A weather cover closes the open hull of a small tracked vehicle and lifts off upward. Lengths run from the mast's centre, heights from the ground. The hull's front wall stands 181 mm ahead, 165 high; its rear wall 486 behind, 222 high. Flat cheeks, welded in, make it 400 wide. Four M8 screws on a 100 circle, one of them straight ahead, clamp mast and cover onto a bracket at 263.5. Hands must reach a strapped battery 308 wide, 141 behind, two brake keys 187 behind, and a 110 × 66 circuit board 402 behind. One lid takes M3 screws 336 × 150 apart, centred 204 behind; another takes three M4, 150 apart, on a 45 degree slope centred 472 behind and 248 high. A 6 mm key must reach two screws 172 off centre, 93 high, whose 13 mm heads the nose keeps captive. Rain; 300 high at most; 150 a year.

The bracket takes the mast's load and the cover is only clamped, so 1.5 mm DC01 is enough. Bare, it would rust in the rain, so it is painted once the cheeks are welded in. One laser-cut strip with four bends makes nose face, nose slope, deck, tail slope and rear lip. The lip ends 215 above the ground and laps 7 mm over the rear wall, so that water runs off outside.

The front opening, 312 × 194, passes the 308 mm strap and bares the brake keys. The rear one, 312 × 70, bares the 66 mm deep circuit board. A 65 mm band of deck stays between them.

The nose has two upright slots, 8 × 25. They pass a 6 mm key but hold back a 13 mm screw head. The lids' screws get holes for clinch nuts, because 1.5 mm is too thin to tap. Four 9 mm holes take the mast screws.

The model, in build123d:

```python
"""Shell. x runs across, y rearward from the bend between nose slope and deck, z up from the ground; the mast's centre is at y = 79."""

from build123d import *

SKIN_T = 1.5  # shell, cheeks and covers
CLEAR = {3: 3.4, 4: 4.5, 5: 5.5, 6: 6.6, 8: 9}  # clearance holes, ISO 273
CLINCH_HOLE = {3: 4.2, 4: 5.4}  # for self-clinching nuts
HULL_W = 400
DECK_Z = 265
DECK_L = 534
NOSE_L = 105
NOSE_DROP = 86
FACE_H = 105  # upright face under the nose slope
TAIL = 34  # 45 degree slope behind the deck
TAIL_LIP = 16  # laps over the tub's rear wall
NOSE_SLOT = (8, 25)  # a hexagon key reaches the jack screws through these
NOSE_SLOT_X = 172
NOSE_SLOT_Z = 101
MOUNT_Y = 79  # target mount: four M8 on a circle
MOUNT_PCD = 100
KNEE_Z = DECK_Z - NOSE_DROP
CHIN_Z = KNEE_Z - FACE_H
TAIL_Y = DECK_L + TAIL
HATCH_Y = 283
HATCH_SCREWS = (336, 150)
HATCH_OPENING = (312, 194)
COVER_SCREW_X = (-150, 0, 150)  # on the tail slope
SERVICE_OPENING = (312, 70)
SERVICE_Y = 480
OPENING_R = 10
SHELL_LINE = [(-NOSE_L, CHIN_Z), (-NOSE_L, KNEE_Z), (0, DECK_Z), (DECK_L, DECK_Z), (TAIL_Y, DECK_Z - TAIL), (TAIL_Y, DECK_Z - TAIL - TAIL_LIP)]
TAIL_SLOPE = Plane(origin=(0, DECK_L + TAIL / 2, DECK_Z - TAIL / 2), x_dir=(1, 0, 0), z_dir=(0, 1, 1))


def corners(size):
    """The four corners of a centred rectangle."""
    return [(i * size[0] / 2, j * size[1] / 2) for i in (-1, 1) for j in (-1, 1)]


def beside(line, distance):
    """The polyline that runs at a distance on the right of another."""
    ways = [(Vector(b) - Vector(a)).normalized() for a, b in zip(line, line[1:])]
    normals = [Vector(w.Y, -w.X) for w in ways]
    mitres = [(a + b) / (1 + a.dot(b)) for a, b in zip(normals[:1] + normals, normals + normals[-1:])]
    return [tuple(Vector(p) + m * distance)[:2] for p, m in zip(line, mitres)]


def outline(points, radii=None):
    """A polygon; radii maps corners to their fillets."""
    with BuildSketch(mode=Mode.PRIVATE) as shape:
        with BuildLine():
            Polyline(*points, close=True)
        make_face()
        for point, radius in (radii or {}).items():
            fillet(shape.vertices().sort_by_distance((*point, 0))[0], radius)
    return shape.sketch


def bent(line, thickness):
    """Section of a sheet that lies on the right of a line, bent with an inner radius of one thickness."""
    other, radii = beside(line, thickness), {}
    for a, b, c, twin in zip(line, line[1:], line[2:], other[1:]):
        left = (Vector(b) - Vector(a)).cross(Vector(c) - Vector(b)).Z > 0
        radii[b], radii[twin] = (thickness, 2 * thickness) if left else (2 * thickness, thickness)
    return outline(line + other[::-1], radii)


with BuildPart() as shell:
    with BuildSketch(Plane.YZ):
        add(bent(SHELL_LINE, SKIN_T))
    extrude(amount=HULL_W / 2, both=True)
    with BuildSketch(Plane.XY.offset(DECK_Z)):
        with Locations((0, MOUNT_Y)), PolarLocations(MOUNT_PCD / 2, 4):
            Circle(CLEAR[8] / 2)
        with Locations((0, HATCH_Y)):
            RectangleRounded(*HATCH_OPENING, OPENING_R)
            with Locations(*corners(HATCH_SCREWS)):
                Circle(CLINCH_HOLE[3] / 2)
        with Locations((0, SERVICE_Y)):
            RectangleRounded(*SERVICE_OPENING, OPENING_R)
    extrude(amount=-SKIN_T, mode=Mode.SUBTRACT)
    with BuildSketch(Plane.XZ.offset(NOSE_L)):
        with Locations((-NOSE_SLOT_X, NOSE_SLOT_Z), (NOSE_SLOT_X, NOSE_SLOT_Z)):
            SlotOverall(NOSE_SLOT[1], NOSE_SLOT[0], rotation=90)
    extrude(amount=-SKIN_T, mode=Mode.SUBTRACT)
    with BuildSketch(TAIL_SLOPE):
        with Locations(*[(x, 0) for x in COVER_SCREW_X]):
            Circle(CLINCH_HOLE[4] / 2)
    extrude(amount=-SKIN_T, mode=Mode.SUBTRACT)

result = shell.part
```
